Left wall of a bench machine's base: 540 long, 123 high. x runs in from the outer face, y back from the front, z down from the top.

Inside:
- 8 mm deck, flush on top, edge at x 27.3
- two cross members, y 15 and 400, seats at z 14, M5 threads at x 34.5, y ±7.5
- M8 feet, 50 across: x 28, y 70 and 460
- bottom sheet, M4: x 22, y 25, 190, 350, 500
- M4 earth screw: x 48, y 365

Outside:
- column: M6 at y 425 and 485, 6 mm dowels at y 455, all at z 21 and 109; 26 mm cable way between
- service hatch 260 by 100, M4 at 220 by 88, centred on y 210, z 65

The column can push 330 N sideways, 381 above z 65. Machine and load weigh 85 kg. The rear wall will use your section. 300 a year.

Nearly everything here runs the full length, so I put it into a 6063 extrusion: a ledge 8 mm below the top for the deck, 6 thick so that its underside seats the cross members, and a sole 56 wide for feet, bottom sheet and earth screw. The rear wall uses the same die, so the rear end is mitred.

The wall is 5 mm, but 10 at the heights of the column screws and hatch threads. The column's push, 425 mm above the lower screws, puts 330 × 425 / 88 = 1590 N on the two upper M6 threads, about 9 MPa in shear at 10 mm depth. The sole is 8 thick: with the machine rocking on two feet, 417 N at 18 mm from the rib bends it to 14 MPa.

The 240 by 60 hatch opening and the cable way are milled through the thin wall only. A T-slot runs along the top. The part is anodised, with the earth spot and threads masked.

CAD program (FreeCAD, mm):

```python
"""Left side. z points up from the top here, so the brief's z values are negative.

FOOT_X and the other x of screws count from the machine's middle; inward() turns them into x from the outer face.
"""

import FreeCAD as App
import Part
from FreeCAD import Vector
import math

CLEARANCE = {3: 3.4, 4: 4.5, 5: 5.5, 6: 6.6, 8: 9}  # ISO 273 medium
SUNK_HEAD = 2.24  # ISO 10642: head over thread diameter
PRESS_FIT = -0.01
THICK = 2
BASE_W, BASE_D, BASE_H = 680, 540, 125
WEB = 8  # thickness of the deck
SIDE_H = BASE_H - THICK
SIDE_TOP, T_SLOT_X = 27, 19  # width of a side's top; its slot from the outside
SIDE_WALL, SIDE_RIB, LEDGE_W, LEDGE_T, SOLE_W, SOLE_T = 5, 10, 42, 6, 56, 8
CROSS_Y = (15, 400)
CROSS_SCREW_X, CROSS_SCREW_Y = 305.5, (-7.5, 7.5)
FOOT_X = 312
FOOT_Y = (70, 460)
SOLE_SCREW_X, SOLE_SCREW_Y = 318, (25, 190, 350, 500)
SIDE_MID = -65
LEFT_EARTH = (-292, 365)
ACCESS = (240, 60)
SIDE_ACCESS_Y = 210
BASE_HATCH_SCREWS = (220, 88)
COLUMN_D = 110
COLUMN_FRONT = 400
COLUMN_Y = COLUMN_FRONT + COLUMN_D / 2
COLUMN_SCREWS = [(COLUMN_Y + y, z) for y in (-30, 30) for z in (-21, -109)]
COLUMN_DOWELS = [(COLUMN_Y, z) for _, z in COLUMN_SCREWS[:2]]
CABLE_WAY = 26
UP = Vector(0, 0, 1)
DOWN = Vector(0, 0, -1)
RIGHT = Vector(1, 0, 0)
BACK = Vector(0, 1, 0)


def grid(x, y):
    return [(i * x / 2, j * y / 2) for i in (-1, 1) for j in (-1, 1)]


def level(z, points):
    return [Vector(x, y, z) for x, y in points]


def outside(points):
    return [Vector(0, y, z) for y, z in points]


def outline(corners, r):
    """A face in x and z through corners (x, z) or (x, z, radius); r rounds those that give no radius."""
    points = [Vector(c[0], 0, c[1]) for c in corners]
    arcs = []
    for i, p in enumerate(points):
        radius = corners[i][2] if len(corners[i]) > 2 else r
        a = (points[i - 1] - p).normalize()
        b = (points[(i + 1) % len(points)] - p).normalize()
        half = a.getAngle(b) / 2
        reach = radius / math.tan(half)
        middle = p + (a + b).normalize() * (radius / math.sin(half) - radius)
        arcs.append((p + a * reach, middle, p + b * reach))
    edges = []
    for i, arc in enumerate(arcs):
        edges.append(Part.LineSegment(arcs[i - 1][2], arc[0]).toShape())
        edges.append(Part.Arc(*arc).toShape())
    return Part.Face(Part.Wire(edges))


def both_sides(half):
    return [*half, *[(-c[0], *c[1:]) for c in reversed(half)]]


def drill(points, d, depth, way):
    """Cylinders that start at points and run along way."""
    return [Part.makeCylinder(d / 2, depth, p, way) for p in points]


def countersink(points, m, depth):
    head = SUNK_HEAD * m / 2
    cones = [Part.makeCone(head, m / 2, head - m / 2, p, DOWN) for p in points]
    return drill(points, CLEARANCE[m], depth, DOWN) + cones


def side_section():
    """Cross-section of the sides and the rear: T-slot on top, a ledge for the deck, a sole for the feet."""
    t_slot = [(x + T_SLOT_X, z) for x, z in both_sides([(-3, 0), (-3, -2), (-5.5, -2), (-5.5, -6)])]
    return outline([(0, -SIDE_H), (0, 0, 1.5), *t_slot, (SIDE_TOP, 0), (SIDE_TOP, -WEB, 0.2), (LEDGE_W, -WEB), (LEDGE_W, -WEB - LEDGE_T),
                    (SIDE_RIB, -WEB - LEDGE_T, 2), (SIDE_RIB, -28, 2), (SIDE_WALL, -32, 2), (SIDE_WALL, -98, 2), (SIDE_RIB, -102, 2),
                    (SIDE_RIB, SOLE_T - SIDE_H, 2), (SOLE_W, SOLE_T - SIDE_H), (SOLE_W, -SIDE_H)], 0.5)


def access(y, z):
    width, height = ACCESS
    opening = Part.makeBox(SIDE_WALL, width, height, Vector(0, y - width / 2, z - height / 2))
    opening = opening.makeFillet(8, [e for e in opening.Edges if abs(e.Length - SIDE_WALL) < 1e-6])
    screws = outside([(y + dy, z + dz) for dy, dz in grid(*BASE_HATCH_SCREWS)])
    return [opening] + drill(screws, 4, SIDE_RIB, RIGHT)


def inward(x):
    return BASE_W / 2 - x


# The rear end is mitred at 45 degrees, from the full length at the outer face
side = side_section().extrude(BACK * (BASE_D + 10))
mitre = Part.Face(Part.makePolygon([Vector(x, y, -SIDE_H - 1) for x, y in
                                   [(-20, BASE_D + 20), (80, BASE_D - 80), (80, BASE_D + 20), (-20, BASE_D + 20)]]))
side = side.cut(mitre.extrude(UP * (SIDE_H + 2)))

holes = countersink(level(-WEB, [(inward(CROSS_SCREW_X), y + dy) for y in CROSS_Y for dy in CROSS_SCREW_Y]), 5, LEDGE_T)
holes += drill(level(-SIDE_H, [(inward(FOOT_X), y) for y in FOOT_Y]), 8, SOLE_T, UP)
holes += drill(level(-SIDE_H, [(inward(SOLE_SCREW_X), y) for y in SOLE_SCREW_Y]), 4, SOLE_T, UP)
holes += drill(outside(COLUMN_SCREWS), 6, SIDE_RIB, RIGHT)
holes += drill(outside(COLUMN_DOWELS), 6 + PRESS_FIT, SIDE_RIB, RIGHT)
holes += drill(outside([(COLUMN_Y, SIDE_MID)]), CABLE_WAY, SIDE_WALL, RIGHT)
holes += access(SIDE_ACCESS_Y, SIDE_MID)
holes += drill(level(-SIDE_H, [(inward(-LEFT_EARTH[0]), LEFT_EARTH[1])]), 4, SOLE_T, UP)

result = side.cut(holes)
Part.show(result)
```
